The main switch sits in the robot's rear wall, where a stray ball could turn it off in play. It needs a guard that still lets a finger work the rocker.

Take the switch's centre on the wall's outer face as datum. Its rim is 32 x 19 mm, long side level, and the rocker stands up to 6.5 mm proud. Two M3 screws, 42.2 mm apart on the level centre line, hold the switch from outside through the 2 mm wall; they may hold the guard too.

Battery doors begin 34 mm to either side. The wall ends 28 mm above the centre. The bumper reaches 35 mm behind the wall and keeps other robots off; stay within 30 mm. The ball is 220 mm across; allow 400 N pressing square on the guard. Six a year.

The guard must stop a large round ball but admit a finger. Two level ribs do both: they stand 27 mm apart above and below the rocker, and the ends stay open.

The ribs are 12 mm high, more than 5 mm above the rocker. Across a 27 mm gap, a 220 mm ball sinks in by only 27² / (8 x 110) = 0.8 mm, so it cannot reach it.

The base is 2 mm thick and 56 x 35 mm, which fits between the doors. Its opening clears the switch's rim by 0.5 mm all round. The switch's own two screws clamp it, so the wall needs no more holes.

It is a PETG print, made on its back with the ribs upright and no support. Each rib is 4 mm thick; 400 N on both is 400 / 448 = 0.9 MPa.

The part in FreeCAD (millimetres):

```python
"""Switch guard. Two ribs keep the ball off the rocker."""

import FreeCAD as App
import Part
from FreeCAD import Vector

CLEAR = {2: 2.4, 3: 3.4, 4: 4.5, 5: 5.5, 6: 6.6, 8: 9}
SWITCH_GUARD, SWITCH_GUARD_T, SWITCH_RIB = (56, 35, 12), 2, 4
SWITCH_RIM = (32, 19)
SWITCH_PITCH = 42.2
SIDES = (-1, 1)  # left, right, seen from outside the wall


along, across, height = SWITCH_GUARD
guard = Part.makeBox(along, across, height, Vector(-along / 2, -across / 2, 0))
corners = [e for e in guard.Edges if e.BoundBox.ZLength > height / 2]
guard = guard.makeFillet(2, corners)

length, width = (size + 1 for size in SWITCH_RIM)
window = Part.makeBox(length, width, height, Vector(-length / 2, -width / 2, 0))
holes = [
    Part.makeCylinder(CLEAR[3] / 2, height, Vector(s * SWITCH_PITCH / 2, 0, 0))
    for s in SIDES
]
gap = across - 2 * SWITCH_RIB
channel = Part.makeBox(along, gap, height, Vector(-along / 2, -gap / 2, SWITCH_GUARD_T))
guard = guard.cut(channel).cut(window)
for hole in holes:
    guard = guard.cut(hole)
guard = guard.removeSplitter()

# long top edges of the ribs
rib_edges = [
    e
    for e in guard.Edges
    if e.CenterOfMass.z > height - 0.01 and e.BoundBox.XLength > along / 2
]
guard = guard.makeFillet(1, rib_edges)

result = guard
Part.show(result)
```
